An upright dust collector of about 300 kg hangs on a vertical mounting plate, held at two heights 400 mm apart; with two holders each, 20 machines a year need 40. Seen from above, with the collector's axis as datum, its thin shell has an outside diameter of 540. Four flat uprights, 60 wide and 12 thick, lie on the shell and run past the holders. Two stand at the sides, at 90° to the direction of the plate, the other two 16° to either side of that direction. The plate's face is 325 from the axis, and the plate extends at least 130 to each side. The collector rides on a moving boom, in grinding dust.

A thin shell must not be held at a few points, so each cradle is a full ring that is welded round it and grows into a tongue toward the plate. One laser cut from 8 mm S235 gives both. The ring is Ø596 outside, 28 wide, and keeps the shell round.

Four notches, 61 × 12.5 beyond the shell, let the uprights pass; about 14 mm of ring remains outside their corners. The tongue narrows from 320, where it leaves the ring, to 250 at the plate, which leaves at least 5 mm there for the weld.

Each cradle carries 1.5 kN across a gap of 55 mm. That bends the tongue by 1,500 × 55 / (250 × 8² / 6) = 31 MPa. The collector's overhang, 3 kN × 325 mm, becomes a pull and a push of 2.4 kN in the planes of the two cradles, where they are stiff.

The part in CadQuery (millimetres):

```python
"""Collector cradle."""

import cadquery as cq

tail_y = 2560
tail_t = 20
tank_y = 2925
tank_d = 540
upright_w, upright_t, upright_angles = 60, 12, (0, 180, 254, 286)
hoop_d = 596
hoop_t = 8

mount_y = tail_y + 2 * tail_t - tank_y

foot = (
    cq.Workplane("XY")
    .polyline([(125, mount_y), (170, -230), (-170, -230), (-125, mount_y)])
    .close()
    .extrude(hoop_t)
)


def hoop_cuts():
    cuts = cq.Workplane("XY").circle(tank_d / 2).extrude(hoop_t)
    notch = (
        cq.Workplane("XY")
        .center(tank_d / 2 + upright_t / 2 - 1.75, 0)
        .rect(upright_t + 4.5, upright_w + 1)
        .extrude(hoop_t)
    )
    for angle in upright_angles:
        cuts = cuts.union(notch.rotate((0, 0, 0), (0, 0, 1), angle))
    return cuts


result = (
    cq.Workplane("XY")
    .circle(hoop_d / 2)
    .extrude(hoop_t)
    .union(foot)
    .cut(hoop_cuts())
)
```
